Removable booms hang under a drone's wing on M5 bolts, and both sides of the joint are nylon. Each bolt needs a bush that keeps the nylon out of the clamped stack and locates the boom sideways.

Taking the seat inside the wing as datum, the joint face lies 16 mm below. A threaded insert, 6 mm across, begins 25 mm below. The holes are 8.2 mm in the wing and 8.3 mm wide in the boom, where the rear pair is 1 mm longer fore and aft, and the recess above the seat is 12.6 mm wide. A locking washer 9 mm across goes under the bolt's head. In flight a bolt is pulled with 284 N and the bush pushed sideways with about 100 N. The bush stays bonded in the wing when the boom comes off. With eight to an aircraft, that makes 320 a year.

The bush forms a metal column from the bolt's head to the insert. It is 25 mm long below the flange, so it just reaches the insert. The last 9 mm stand out of the wing and enter the boom as a dowel.

The body is 8 mm across with a 5.3 mm bore. The flange is 12 mm across and 1.5 mm thick; it carries the washer and stops the bush from pulling through. A 0.5 mm chamfer helps the boom on to the bush.

The tightest point is the ring where the bush meets the 6 mm insert, only 6.2 mm² in area. A clamp force of 1 kN puts 160 MPa on it, so the bolts should be tightened to about that, over three times the flight load. Aluminium 6061-T6 bears this and stays light. The shape is round, so it is turned and parted from bar.

The model, in FreeCAD:

```python
"""Pylon bush, drawn upside down: z = 0 is the seat in the wing, and z rises toward the boom."""

import FreeCAD as App
import Part
from FreeCAD import Vector

PYLON_BOLT_SEAT = 237
BUSH_D = 8
BUSH_BORE = 5.3
BUSH_FLANGE = (12, 1.5)
BUSH_END = 212


def make_pylon_bush():  # z = 0 under the flange
    r, bore, flange, length = BUSH_D / 2, BUSH_BORE / 2, BUSH_FLANGE[0] / 2, PYLON_BOLT_SEAT - BUSH_END
    points = [(bore, -BUSH_FLANGE[1]), (flange, -BUSH_FLANGE[1]), (flange, 0), (r, 0), (r, length - 0.5), (r - 0.5, length), (bore, length)]
    profile = Part.makePolygon([Vector(x, 0, z) for x, z in points + points[:1]])
    return Part.Face(profile).revolve(Vector(0, 0, 0), Vector(0, 0, 1), 360)


result = make_pylon_bush()
Part.show(result)
```
